Left flank, with half the tail, of a walking toy elephant used indoors; 100,000 a year. Datum: floor under the rear hip. Points are (y ahead, z up); x runs outward from the middle plane.

- Right flank: meets at x=0; its 2.6 mm screws arrive at (-24,34), (10,75), (42,73.5), (85.5,59.5), in tubes that cross the middle to meet this flank's bosses at x=9, 17, 17 and 9.
- Rear leg: turns at (0,35), stepped bore 9.3/6.3 mm, face at x=29.5. A 2.6 x 8 mm washer-head screw in the peg's end holds it on. A foot takes 70 N inward at floor level.
- Link pin: 5 mm, swings 14.5° each way, 12 mm above that hip.
- Crank pin: 9 mm, circles (72,37) at 3 mm radius.
- Front leg: 5.4 mm slot, guided at (72,49).
- Gearbox: 4 mm pegs at (63,56.5), (17,60.5), shoulders at x=10.
- Head: oval neck 28x18 mm at (67,67.6).
- Battery tray: 1.5 mm lugs at (18,28), (36,28); 58x37 mm door below, centred at y=20.2.
- Speaker: 28 mm at (-31,54), must be heard.
- Switch: 8.5x3.7 mm at (-33.3,74.2).
- Lamps: 5 mm at (15,84.3), (22,84.3).
- Saddle hooks: caught at (1.5,79), (28.5,79).
- Circuit board: screws at (-11.7,71.3), (-22,44.7), x=15.

This flank is both skin and chassis, so I mould it in ABS as a 1.5 mm shell drawn sideways, with every seat open to the draw.

The foot load sizes the hip peg. 70 N on a 35 mm lever gives 2,450 N mm. A 9 mm root with its screw pilot has 71 mm³, so it sees 35 MPa. That is near what ABS bears, so a thick pad and two 1.3 mm ribs back the peg. Beyond the leg's step it narrows to 6 mm.

The crank pin sweeps a 15 mm circle, and its opening is 16 mm. The link pin gets a curved window 6.2 mm wide. A hollow 5 mm peg guides the front leg.

Sound leaves through five slots beside the tail, 1.3 mm wide at their inner ends. They run sideways, so they need no slide. Half the tail is part of the shell, which saves a joint that a child could pull apart. A 1.4 mm tongue along parts of the seam lines up the flanks, and four bosses take the screws.

The model, in build123d:

```python
"""Body left.

From the brief's datum, X here is its y (ahead) and Y is its z (up). The flank is built outward along +Z
and mirrored at the end, so the finished part lies toward -Z.
"""

import math
from functools import cache
from build123d import *

DRAFT = 0.7  # degrees on ribs, bosses and cores
RIB = 1.1
PLAY = 0.3  # on the diameter of moulded pivots
PILOT_D, CLEAR_D, BOSS_D, LEAD_IN = 2.2, 2.9, 5.4, 0.4
WELL_D, WELL_WALL, WELL_FLOOR, CUP_DEPTH = 5.3, 1.15, 1.5, 1
LIP_H, LIP_GAP = 1.4, 0.08
HIP_Z = 35  # height of the rear hips
CRANK = (72, 37)  # so far forward that the centre of mass stays behind the diagonal of the standing feet
THROW, LEVER = 3, 12  # crank radius; rise of the guide pegs over the crank and of the link pins over the hips
GUIDE = (CRANK[0], CRANK[1] + LEVER)
SWING = math.degrees(math.asin(THROW / LEVER))  # of every leg, to each side
RECESS_X = 29
ROOT_END = 36.7
PEG_END = 39
ROOT_D, ROOT_BLEND, PEG_D = 9, 0.6, 6  # a pivot's root bears 70 N sideways on the foot at 35 MPa; its tip takes the washer head
GUIDE_D, GUIDE_END = 5, 36  # the guide peg's sizes are the link pin's too
HIP_PAD_D, HIP_PAD_X, HIP_RIB_T, HIP_RIB_X, HIP_RIB_AT = 13, 26.3, 1.3, 23.5, 3  # a pad and two ribs behind each hip peg
FINGER = 13
BODY_WALL, BODY_RIB = 1.5, 1.3
BODY_OUTLINE = [(-41.5, 56), (-39, 42), (-32, 31.5), (-22, 25), (-8, 21), (15, 19.2), (40, 19), (62, 19.3), (76, 20.8), (86.5, 27), (92.5, 39), (93.5, 54),
                (88.5, 68.5), (74, 80), (51, 85.5), (25, 87.3), (0, 86.2), (-14, 84), (-28, 78.5), (-37.5, 69)]
BODY = dict(outline=BODY_OUTLINE, centre=(20, 54), depth=42.8, full=(2.45, 2.2))
TAIL_PATH = [(-20, 76), (-28, 76), (-35, 74.3), (-40.6, 69), (-44, 62), (-45.8, 56.5), (-47, 51.5)]
TAIL_GIRTH = [(0, 3), (5, 5.5), (10, 7.2), (16, 8), (21, 7.2), (26.5, 5.5), (31, 4.6), (35.5, 5.1), (39, 3.8), (41.5, 0.5)]  # distance along, radius
TAIL_BLEND = 1.2
REAR_ARCH = ((0, 39), 16, 55, 2.5)  # centre, radius, and flare behind and ahead in degrees
FRONT_ARCH = ((CRANK[0], CRANK[1] + 10), FINGER + 15, 14, 14)  # it stands a finger clear of the leg all through the step
SHOULDER_D = 20  # room for the crank and the link's eye
SLOT_Z, SLOT_PITCH, SLOT_W, SLOT_X = 47.9, 4.45, 1.3, 5.5
SLOT_FLOORS = [-35.9, -36, -36.3, -35.8, -35]  # y of each slot's floor, from the lowest up
BODY_SCREWS = [(-24, 34, 9, 20), (10, 75, 17, 32), (42, 73.5, 17, 30), (85.5, 59.5, 9, 18)]  # y, z, boss top, pilot floor
BODY_LIPS = [(-45, -10, 15, 48), (-17, 0, 75, 90), (31, 39, 80, 90), (53, 100, 15, 65)]  # stretches of the seam that lap
CASE_POSTS = [(63, 56.5, 27), (17, 60.5, 40)]
CASE_PEG_D = 4
LED_D = 5
BACK_LEDS, BACK_LED_Z = (15, 22), 84.3
HEAD_Y = 67
HEAD_HALF = [(0, 70.5), (14, 71.5), (27, 75.5), (35.5, 82.5), (40.5, 91), (41.5, 100), (40, 110), (37, 120), (33.3, 131), (27.5, 140), (15, 147), (0, 148.5)]
HEAD_CENTRE, HEAD_DEPTH, FACE_DEPTH, HEAD_FULL = (0, 103), 28, 25.5, (2.3, 2.3)
NECK_W = 28
NECK_L = 18
NECK_Z = 67.6
NECK_SHELF = 2
NECK_GAP = 0.4
SHELF_Y, SHELF_LIP = HEAD_Y - NECK_L / 2 - 5, 3.5  # rear edge of the shelf, and the lip that stiffens it
TABS = [(1.5, 1), (28.5, -1)]  # y of each pair's ledge, and the way it bends
TAB_X = 3.5
TAB_W = 8
TAB_T = 1.95
TAB_GAP = 0.3
CATCH_Z = 79
CATCH = 0.85
CATCH_LAND = 0.7
CATCH_RAMP = 28
LEDGE_T = 1.2
CASE_IN = 9
CASE_WALL = 1
CASE_OUT = CASE_IN + CASE_WALL
TRAY_Y = 20.2
TRAY_L = 57.2
TRAY_W = 35.6
TRAY_WALL = 1.2
LUG_YS = (18, 36)
LUG_Z = 28
LUG_T = 1.5
LUG_OUT = 3
HATCH_L = TRAY_L + TRAY_WALL
HATCH_W = 37.4
SPEAKER_AT, SPEAKER_SHEET, SPEAKER_CLIP = (-31, 54), 0.5, 8
SPEAKER_D = 28  # outside diameter
SPEAKER_RIM = 2  # width of the gasket on the rim
SPEAKER_RIM_H = 0.6  # gasket thickness
SWITCH_AT = (-33.3, 74.2)
SLIDE_SWITCH_L = 8.5  # body length along the travel
SLIDE_SWITCH_W = 3.7  # body width
SLIDE_SWITCH_H = 3.5  # body height, along the lever
SLIDE_SWITCH_TRAVEL = 2  # travel from one position to the next
KNOB_W = 3.6
KNOB_FLANGE = (4.4, 5.4, 0.9)
KNOB_SPARE = 0.4
BOARD_AT = (-15, -11.7, 58)
BOARD_HOLES = [(-13.3, 0), (13.3, -10.3)]
BOARD_PILOT_FLOORS = (30, 27)
SIDE = Plane.YZ.location
BACK = Plane.XZ.offset(-HEAD_Y).location


def symmetric(half):
    """A closed outline from its right half, which starts and ends on the middle line."""
    return half + [(-x, y) for x, y in half[-2:0:-1]]


def rim(outline, grow=0, count=56):
    """Evenly spaced points on the smooth curve through an outline, moved outward by grow."""
    curve = Edge.make_spline([Vector(*p) for p in outline], periodic=True)
    return [curve.position_at(k / count) + curve.tangent_at(k / count).cross(Vector(0, 0, grow)) for k in range(count)]


def ring(points):
    return Wire([Edge.make_spline(points, periodic=True, parameters=list(range(len(points) + 1)))])


def dome(outline, centre, depth, full, grow=0, under=0, lean=0, tilt=0):
    """A cushion lofted over an outline, depth high over its centre. full: 2 is round, 4 nearly square, along X and along Y.
    lean gives draft, tilt thins it toward +Y. It runs a little past Z = 0, or closes again at the depth under."""
    points, sections = rim(outline, grow), []
    for k in range(-11 if under else -2, 12):
        angle = math.radians(87 * k / 11)
        rise = math.sin(angle) / (math.cos(angle) ** full[1] + abs(math.sin(angle)) ** full[1]) ** (1 / full[1])
        fx, fy = ((1 - abs(rise) ** n) ** (1 / n) * (1 - lean * rise) for n in full)
        flat = [(centre[0] + (p.X - centre[0]) * fx, centre[1] + (p.Y - centre[1]) * fy) for p in points]
        height = rise * (grow + (under if under and rise < 0 else depth))
        sections.append(ring([Vector(x, y, height * (1 - tilt * (y - centre[1]))) for x, y in flat]))
    return Solid.make_loft(sections)


def limb(path, girth, grow=0, count=30):
    """A round limb lofted along a path in XY."""
    spine, side = (Edge.make_spline([Vector(*p) for p in points]) for points in (path, girth))
    spots = [side.position_at(k / count) - side.tangent_at(k / count).cross(Vector(0, 0, grow)) for k in range(count + 1)]
    stations = [(min(max(p.X / spine.length, 0), 1), p.Y) for p in spots if p.Y > 0.3]
    return Solid.make_loft([Wire.make_circle(r, Plane(spine.position_at(t), (0, 0, -1), spine.tangent_at(t))) for t, r in stations])


def slope(run, draft=DRAFT):
    return abs(run) * math.tan(math.radians(draft))


def post(x, y, d, tip, root, draft=DRAFT):
    """A round boss or core along Z, d across at its tip and drafted toward its root."""
    return Solid.make_cone(d / 2, d / 2 + slope(root - tip, draft), abs(root - tip), Plane((x, y, tip), z_dir=(0, 0, root - tip)))


def rib(x0, x1, y0, y1, tip, root):
    """A rib or core along Z, of these sizes at its tip and drafted toward its root."""
    ends = [(tip, 0), (root, slope(root - tip))]
    (x0, x1), (y0, y1) = sorted((x0, x1)), sorted((y0, y1))
    return Solid.make_loft([Wire.make_polygon([(x0 - g, y0 - g, z), (x1 + g, y0 - g, z), (x1 + g, y1 + g, z), (x0 - g, y1 + g, z)]) for z, g in ends], ruled=True)


def pilot(x, y, mouth, floor, d=PILOT_D):
    """A cored hole along Z, d across at its mouth, with lead-in and draft."""
    depth = abs(floor - mouth)
    corners = [(0, 0), (d / 2 + LEAD_IN, 0), (d / 2, LEAD_IN), (d / 2 - slope(depth - LEAD_IN), depth), (0, depth)]
    hole = Solid.revolve(Face(Wire.make_polygon([(r, 0, z) for r, z in corners])), 360, Axis.Z)
    return Plane((x, y, mouth), z_dir=(0, 0, floor - mouth)).location * hole


def past_seam(size=400):
    """All that lies beyond a shell's seam; the hollow takes a larger one than the outside."""
    return Solid.make_box(size, size, size / 8, Plane((-size / 2, -size / 2, -size / 8)))


def lap(outline, wall, stretches, tongue):
    """The tongue of a lapped seam, or the rebate that takes it, along these stretches of the outline."""
    outer, inner, longer = (-wall / 2 - LIP_GAP / 2, 0.05 - wall, 0) if tongue else (-wall / 2 + LIP_GAP / 2, -wall - 0.5, 0.3)
    with BuildPart() as band:
        with BuildSketch():
            add(Face(ring(rim(outline, outer)), [ring(rim(outline, inner))]))
            add([Pos((x0 + x1) / 2, (y0 + y1) / 2) * Face.make_rect(x1 - x0 + longer, y1 - y0 + longer) for x0, x1, y0, y1 in stretches], mode=Mode.INTERSECT)
        extrude(amount=LIP_H + longer / 2, dir=(0, 0, -1 if tongue else 1))
    return band.part


def well(x, y, meets, top):
    """Screw well and clearance hole, over a boss that ends at Z = meets."""
    return post(x, y, WELL_D, meets + WELL_FLOOR, top) + Solid.make_cylinder(CLEAR_D / 2, 2 * WELL_FLOOR, Plane((x, y, meets - WELL_FLOOR / 2)))


def well_tube(x, y, meets, top):
    """The tube round a screw well, with a cup that centres the boss."""
    return post(x, y, WELL_D + 2 * WELL_WALL, meets - CUP_DEPTH, top) - post(x, y, BOSS_D + PLAY, meets, meets - 2 * CUP_DEPTH, 8)


@cache
def body_skin(grow=0, whole=False):
    return dome(**BODY, grow=grow, under=BODY["depth"] * whole)


def head_skin(depth, grow=0, under=0):
    return dome(symmetric(HEAD_HALF), HEAD_CENTRE, depth, HEAD_FULL, grow, under)


def hip_recess(centre, radius, behind, ahead, grow=0):
    """The arch that a leg swings in, open downward."""
    wires = []
    for z, r in ((RECESS_X - grow, radius + grow), (RECESS_X + 20, radius + grow + slope(20, 2))):
        left, top, right = (Vector(*centre, z) + Vector(r, 0).rotate(Axis.Z, angle) for angle in (180 - behind, 90, ahead))
        low_left, low_right = Vector(left.X - slope(left.Y, behind), 0, z), Vector(right.X + slope(right.Y, ahead), 0, z)
        wires.append(Wire([Edge.make_three_point_arc(left, top, right), *Wire.make_polygon([right, low_right, low_left, left], close=False).edges()]))
    return Solid.make_loft(wires, ruled=True)


def leg_pivot(x, y, base):
    """The stepped peg that a leg turns on, with the pilot for its screw."""
    with BuildPart() as peg:
        add(post(x, y, ROOT_D - 2 * slope(ROOT_END - RECESS_X), ROOT_END, base))
        add(post(x, y, PEG_D, PEG_END, ROOT_END))
        chamfer([peg.edges().filter_by(GeomType.CIRCLE).filter_by_position(Axis.Z, z - 0.01, z + 0.01).sort_by(SortBy.RADIUS)[-1] for z in (ROOT_END, PEG_END)], LEAD_IN)
        add(pilot(x, y, PEG_END, base), mode=Mode.SUBTRACT)
    return peg.part


@cache
def flank():
    """The outside that both body halves share."""
    with BuildPart() as half:
        add(body_skin(0, True))
        add(limb(TAIL_PATH, TAIL_GIRTH))
        fillet(half.edges(Select.NEW), TAIL_BLEND)
        slots = [rib(-60, floor, z - SLOT_W / 2, z + SLOT_W / 2, SLOT_X, 30) for k, floor in enumerate(SLOT_FLOORS) for z in [SLOT_Z + k * SLOT_PITCH]]
        add([slot - limb(TAIL_PATH, TAIL_GIRTH, 0.3) for slot in slots], mode=Mode.SUBTRACT)
        add(past_seam())
        add([hip_recess(*arch) for arch in (REAR_ARCH, FRONT_ARCH)], mode=Mode.SUBTRACT)
        add(post(*CRANK, SHOULDER_D + 2 * BODY_WALL, RECESS_X, 5, 8))
        add(leg_pivot(0, HIP_Z, RECESS_X))
        fillet([e for e in half.edges().filter_by(GeomType.CIRCLE) if (e.arc_center - Vector(0, HIP_Z, RECESS_X)).length < 0.01 and e.radius > PILOT_D], ROOT_BLEND)
        add(post(*GUIDE, GUIDE_D, GUIDE_END, RECESS_X))  # front leg's guide peg
        chamfer(half.edges().filter_by(GeomType.CIRCLE).filter_by_position(Axis.Z, GUIDE_END - 0.01, GUIDE_END + 0.01), LEAD_IN)
        with BuildSketch(Plane.XY.offset(RECESS_X)):  # ways for the crank pin and the link pin
            with Locations(CRANK):
                Circle(THROW + ROOT_D / 2 + 0.5)
            with BuildLine(mode=Mode.PRIVATE) as swing:
                CenterArc((0, HIP_Z), LEVER, 89 - SWING, 2 * SWING + 2)
            SlotArc(swing.wire(), GUIDE_D + 1.2)
        extrude(amount=-BODY_WALL - 0.5, mode=Mode.SUBTRACT)
    return half.part


def saddle_ledge(y, way):
    """A wall under the back, with a lip that is ramped above and square below."""
    land = CATCH_Z + CATCH_LAND
    corners = [(-LEDGE_T, CATCH_Z), (CATCH, CATCH_Z), (CATCH, land), (0, land + slope(CATCH, 90 - CATCH_RAMP)), (0, 90), (-LEDGE_T, 90)]
    with BuildPart() as ledge:
        with BuildSketch() as section:
            Polygon(*[(y + way * u, z) for u, z in corners][::way], align=None)
        with BuildSketch(Plane.XY.offset(RECESS_X)):
            offset(section.sketch, slope(RECESS_X), kind=Kind.INTERSECTION)
        loft(ruled=True)
    return ledge.part


def body_outside(right):
    with BuildPart() as half:
        add(flank())
        if right:
            add([well(y, z, -meets, 45) for y, z, meets, _ in BODY_SCREWS], mode=Mode.SUBTRACT)
    return half.part


@cache
def body_room():
    """The hollow that both body halves share, less its ribs and with its openings along the seam."""
    (sw_y, sw_z), sw_w, sw_h, (sp_y, sp_z) = SWITCH_AT, SLIDE_SWITCH_W, SLIDE_SWITCH_H, SPEAKER_AT
    sw_end, wall_x = SLIDE_SWITCH_L / 2 + 0.1, BODY["depth"]
    with BuildPart() as room:
        add(body_skin(-BODY_WALL, True))
        add(limb(TAIL_PATH, TAIL_GIRTH, -BODY_WALL))
        fillet(room.edges(Select.NEW), BODY_WALL / 2)
        add(SIDE.inverse() * BACK * head_skin(HEAD_DEPTH, NECK_GAP, FACE_DEPTH))  # the head nests in the shoulders
        add(past_seam(420))
        add([hip_recess(*arch, BODY_WALL) for arch in (REAR_ARCH, FRONT_ARCH)], mode=Mode.SUBTRACT)
        add(post(*CRANK, SHOULDER_D, RECESS_X - BODY_WALL, 5, 8))
        add(post(*GUIDE, GUIDE_D - 3, GUIDE_END - BODY_WALL, RECESS_X - BODY_WALL - 0.5))  # core of the guide peg
        add(post(0, HIP_Z, HIP_PAD_D, HIP_PAD_X, RECESS_X), mode=Mode.SUBTRACT)
        for y in (HIP_RIB_AT, -HIP_RIB_AT):  # they tie the hip peg to the belly
            add(rib(y - HIP_RIB_T / 2, y + HIP_RIB_T / 2, 15, HIP_Z + ROOT_D / 2, HIP_RIB_X, RECESS_X), mode=Mode.SUBTRACT)
        with BuildSketch(Plane.XZ.offset(-LUG_Z)):  # battery hatch, drafted toward the seam
            with Locations((TRAY_Y, 0)):
                Trapezoid(HATCH_L + 2 * slope(HATCH_W / 2), HATCH_W / 2, 90 - DRAFT, align=(Align.CENTER, Align.MIN))
        extrude(amount=15)
        for y in LUG_YS:  # forks for the tray's lugs
            add(rib(y - BODY_RIB / 2, y + BODY_RIB / 2, 15, LUG_Z + LUG_T + 3, TRAY_W / 2 + TRAY_WALL + 0.3, wall_x), mode=Mode.SUBTRACT)
            add(rib(y - 1, y + 1, LUG_Z - 0.05, LUG_Z + LUG_T + 0.2, TRAY_W / 2 + TRAY_WALL + LUG_OUT + 0.2, TRAY_W / 2))
        add(rib(SHELF_Y, 100, NECK_Z - NECK_SHELF / 2, NECK_Z + NECK_SHELF / 2, 0, wall_x), mode=Mode.SUBTRACT)  # neck shelf
        add(rib(SHELF_Y, SHELF_Y + BODY_RIB, NECK_Z, NECK_Z + SHELF_LIP, 0, wall_x), mode=Mode.SUBTRACT)
        with BuildSketch(Plane.XZ.offset(-NECK_Z)):
            with Locations((HEAD_Y, 0)):
                Ellipse((NECK_L + PLAY) / 2, (NECK_W + PLAY) / 2)
        extrude(amount=NECK_SHELF, both=True)
        for y, z, floor in CASE_POSTS:  # posts that hold the gearbox
            add(post(y, z, CASE_PEG_D + 2.6, CASE_OUT + 0.1, wall_x + 1), mode=Mode.SUBTRACT)
            add(post(y, z, CASE_PEG_D + 0.25 - 2 * slope(floor - CASE_OUT), floor, CASE_OUT))
        add(rib(sp_y - 0.15 - BODY_RIB, sp_y - 0.15, sp_z - SPEAKER_D / 2 - 1.5, sp_z + SPEAKER_D / 2 + 1.5, 0, wall_x), mode=Mode.SUBTRACT)  # speaker baffle
        with BuildSketch(Plane.YZ.offset(sp_y)):
            with Locations((sp_z, 0)):
                Circle(SPEAKER_D / 2 - SPEAKER_RIM)
        extrude(amount=-2 * RIB)
        for z in (sp_z - SPEAKER_CLIP, sp_z + SPEAKER_CLIP):  # clips behind the speaker's rim
            add(rib(sp_y - 0.5, sp_y + 3.2, z - BODY_RIB / 2, z + BODY_RIB / 2, 10, wall_x), mode=Mode.SUBTRACT)
        with BuildSketch(Plane.YZ.offset(sp_y - 0.03)):
            with Locations((sp_z, 0)):
                Circle(SPEAKER_D / 2 + 0.1)
        extrude(amount=SPEAKER_RIM_H + SPEAKER_SHEET + 0.1)
        cradle = rib(sw_y - sw_end - RIB, sw_y + sw_end + RIB, sw_z - 0.1 - RIB, 90, 0.9, wall_x)  # its end walls lap over the switch
        reach = (KNOB_FLANGE[0] + SLIDE_SWITCH_TRAVEL) / 2 + KNOB_SPARE - slope(20)
        add(cradle - rib(sw_y - reach, sw_y + reach, sw_z + 0.3, 95, 20, 0), mode=Mode.SUBTRACT)
        add(rib(sw_y - sw_end, sw_y + sw_end, sw_z - 0.05, sw_z + sw_h + 0.2, sw_w / 2 + 0.1, 0))
        reach = (KNOB_W + SLIDE_SWITCH_TRAVEL) / 2 + KNOB_SPARE
        add(rib(sw_y - reach, sw_y + reach, sw_z + sw_h + 1, 90, KNOB_W / 2 + 0.2, 0))  # slot for the knob
        for y, way in TABS:  # windows and ledges for the saddle's tabs
            add(rib(y - way * LEDGE_T / 2, y + way * (TAB_GAP + TAB_T + CATCH), CATCH_Z, 89, TAB_X + TAB_W + TAB_GAP, 0))
            add(saddle_ledge(y, way), mode=Mode.SUBTRACT)
        with BuildSketch(Plane.XZ.offset(-BACK_LED_Z)):  # lamp seats
            with Locations(*[(y, 0) for y in BACK_LEDS]):
                Circle(LED_D / 2 + 0.05)
        extrude(amount=-6)
    return room.part


def body_hollow(right):
    with BuildPart() as room:
        add(body_room())
        add(lap(BODY_OUTLINE, BODY_WALL, BODY_LIPS, not right), mode=Mode.ADD if right else Mode.SUBTRACT)
        if right:
            add([well_tube(y, z, -meets, 45) for y, z, meets, _ in BODY_SCREWS], mode=Mode.SUBTRACT)
        else:
            bosses = BODY_SCREWS + [(BOARD_AT[1] + v, BOARD_AT[2] - u, -BOARD_AT[0], floor) for (u, v), floor in zip(BOARD_HOLES, BOARD_PILOT_FLOORS)]
            add([post(y, z, BOSS_D, top, 45) - pilot(y, z, top, floor) for y, z, top, floor in bosses], mode=Mode.SUBTRACT)
    return room.part


with BuildPart() as half:
    add(body_outside(False))
    add(body_hollow(False), mode=Mode.SUBTRACT)
    mirror(about=Plane.XY, mode=Mode.REPLACE)

result = half.part
```
